This is the tread of a mecanum wheel's roller. Nine rollers together must roll like one smooth wheel, 48 mm in diameter.

- Roller axes: 19.6 from the wheel's axis, at 45° to it, 40° apart.
- Core inside the tread: polypropylene, 21.8 long, 4.2 in diameter at its ends, swelling evenly to 4.6 at its middle.
- The roller turns between lugs 22.3 apart, with the core free to slide against either one. The tread must not rub on them.
- It carries 2.5 N and has to grip desks and hard floors.
- The tread stays on the core for life.
- 72,000 a year.

For the wheel to be round, the tread's outline must touch a 48 mm cylinder all along its length. At the middle that asks for a radius of 24 - 19.6 = 4.4. Towards the ends it falls off, and a single arc of 44 mm radius follows the true curve to about 0.01 mm, ending at 3.1.

The tread is 21.4 long. That covers about 38° of each roller's 40°, and the dip between two rollers is too small to feel. It also stops 0.2 short of the core's ends, so the core meets the lug first.

TPE grips, and it is moulded straight over the core, which bonds the two. The core's swell keys them as well. The rubber is 2.1 thick in the middle and about 1 at the ends, and its outer edges are rounded by 0.4.

CAD program (build123d, mm):

```python
"""Roller tyre."""

from math import sqrt
from build123d import *

TYRE_R, TYRE_L, TYRE_ARC, TYRE_EDGE = 4.4, 21.4, 44, 0.4
CORE_L, CORE_END_D, CORE_MID_D = 21.8, 4.2, 4.6  # the swell keys the tyre


def roller_core_body():
    with BuildPart() as body:
        with BuildSketch(Plane.XZ):
            Polygon((0, -CORE_L / 2), (CORE_END_D / 2, -CORE_L / 2), (CORE_MID_D / 2, 0), (CORE_END_D / 2, CORE_L / 2), (0, CORE_L / 2), align=None)
        revolve(axis=Axis.Z)
    return body.part


end_r = TYRE_R - TYRE_ARC + sqrt(TYRE_ARC ** 2 - (TYRE_L / 2) ** 2)
with BuildPart() as tyre:
    with BuildSketch(Plane.XZ) as barrel:
        with BuildLine():
            ThreePointArc((end_r, -TYRE_L / 2), (TYRE_R, 0), (end_r, TYRE_L / 2))
            Polyline((end_r, TYRE_L / 2), (0, TYRE_L / 2), (0, -TYRE_L / 2), (end_r, -TYRE_L / 2))
        make_face()
        fillet(barrel.vertices().group_by(Axis.X)[-1], TYRE_EDGE)
    revolve(axis=Axis.Z)
    add(roller_core_body(), mode=Mode.SUBTRACT)

result = tyre.part
```
